Motor drives, contactors and controller of a driverless vehicle hang on one upright carrier behind a side panel. It must come out sideways for repair.

- Datum: front of the vehicle and floor. The opening runs from 1,135 to 2,155 along and from 200 to 480 high. At heights 230 and 410 a screw head, 10 across, stands 6 into it from the rear end.
- A wheel 250 high turns under it from 1,775 to 2,025.
- Six rubber mounts with M6 threads: at 1,150, 1,750 and 2,140 along, heights 280 and 460.
- Thirteen boxed units, 8.5 kg in all, width x height: 150 x 170, 220 x 150, 90 x 150, two of 90 x 130, three of 60 x 85, 90 x 70, 162 x 45, 54 x 40, 50 x 40, 50 x 28. Each has 14 mm ears at both sides for M5 screws, driven from the front; ears over 140 high take two.
- One circuit board on M3 standoffs, 120 x 80 apart.
- Dry, indoors; 40 a year.

A flat plate is enough: with the units it weighs about 14 kg, or 2.4 kg on each mount. I cut it by laser from 3 mm galvanised sheet, which needs no paint.

It measures 1,012 x 270, from 207 to 477 high, so it passes out through the opening with 3 mm to spare at the top. Its rear edge, at 2,151, would catch the upper screw head by 2 mm if it were drawn straight out. The front end therefore comes out first; once that is outside, the plate moves forward and clears the head. Behind the middle mounts its lower edge steps up to 264, which leaves 14 mm over the wheel and 29 over the lower screw head.

Three millimetres hold too little M5 thread, and the back can't be reached in place. The 32 unit screws therefore go into rivet nuts, countersunk so that the units stand flat. The board's four M3 threads are cut in the sheet itself, where 3 mm give six turns. The mounts' holes are 8 for M6 screws, with washers, to take up errors between the six points.

The part in CadQuery (millimetres):

```python
"""Electrical plate. Its x is taken from the vehicle's front and its y from the floor; the units stand on the face at z = 3. With the right rear panel off, a straight driver reaches every unit, and the plate itself comes out sideways."""

import cadquery as cq

LENGTH = 2160
TUBE = 50
BULKHEAD_T = 5
DECK_Y = 1110
BAR = 30
BATTERY_Y = 1470
BEARER = 240
RACK_T = 3
RACK_Z = (207, 477)
RACK_ARCH = 264
RACK_EDGE = 11
RACK_HOLE = 8
MOUNT_Y = (DECK_Y + (TUBE + BAR) / 2, BATTERY_Y + BEARER + (TUBE + BAR) / 2, LENGTH - BULKHEAD_T - BAR / 2)
MOUNT_Z = (280, 460)
EAR = 14
UNITS = {  # size, place (x, y) on the electrical plate, and plugs in a row and rows
    "Traction drive": ((150, 170, 70), (1515, 388), (9, 1)), "Steering drive": ((90, 130, 55), (1360, 408), (5, 1)), "Deck drive": ((90, 130, 55), (1235, 408), (3, 1)),
    "Contactor": ((60, 85, 55), (1345, 254), (3, 1)), "Second contactor": ((60, 85, 55), (1445, 254), (3, 1)), "Charge contactor": ((60, 85, 55), (1550, 254), (3, 1)),
    "Branch fuses": ((54, 40, 36), (1220, 305), (3, 1)), "Control fuse": ((50, 28, 30), (1250, 254), (2, 1)), "Converter": ((90, 150, 45), (1670, 398), (5, 1)),
    "Controller": ((220, 150, 55), (1885, 398), (11, 1)), "Radio": ((90, 70, 30), (2072, 415), (2, 1)), "Safety relay": ((162, 45, 60), (1965, 292), (9, 1)),
    "Stop breaker": ((50, 40, 45), (1815, 292), (1, 1))}
BOARD_AT = (1671, 268)
BOARD_HOLES = [(x, y) for x in (-60, 60) for y in (-40, 40)]
RIVET_NUTS, RIVET_SINK = {4: (6, 8.7, 4.5), 5: (7, 12.3, 5.5), 6: (9, 13.5, 6.5), 8: (11, 15.5, 8)}, 1  # countersunk: hole, length once set, thread


def ears(size):
    """The screw holes of a boxed unit."""
    return [(x * (size[0] + EAR) / 2, y) for x in (-1, 1) for y in ((-size[1] / 2 + 15, size[1] / 2 - 15) if size[1] > 140 else (0,))]


def unit_screws(units):
    return [(x + dx, y + dy) for size, (x, y), _ in units.values() for dx, dy in ears(size)]


def nut_seat(size):
    """The diameters of a rivet nut's hole and of its countersink."""
    return RIVET_NUTS[size][0], RIVET_NUTS[size][0] + 2 * RIVET_SINK


def board_screws():
    return [(BOARD_AT[0] + x, BOARD_AT[1] + y) for x, y in BOARD_HOLES]


def rack_mounts():
    return [(y, z) for y in MOUNT_Y for z in MOUNT_Z]


(low, top), front, step, rear = RACK_Z, MOUNT_Y[0] - RACK_EDGE, MOUNT_Y[1] + RACK_EDGE, MOUNT_Y[2] + RACK_EDGE
hole, sink = nut_seat(5)
plate = (
    cq.Workplane("XY")
    .polyline([(front, low), (step, low), (step, RACK_ARCH), (rear, RACK_ARCH), (rear, top), (front, top)])
    .close()
    .extrude(RACK_T)
    .edges("|Z")
    .fillet(8)
    .faces(">Z")
    .workplane(origin=(0, 0, RACK_T))
    .pushPoints(rack_mounts())
    .hole(RACK_HOLE)
    .pushPoints(unit_screws(UNITS))
    .cskHole(hole, sink, 90)
    .pushPoints(board_screws())
    .hole(3)
)

result = plate
```
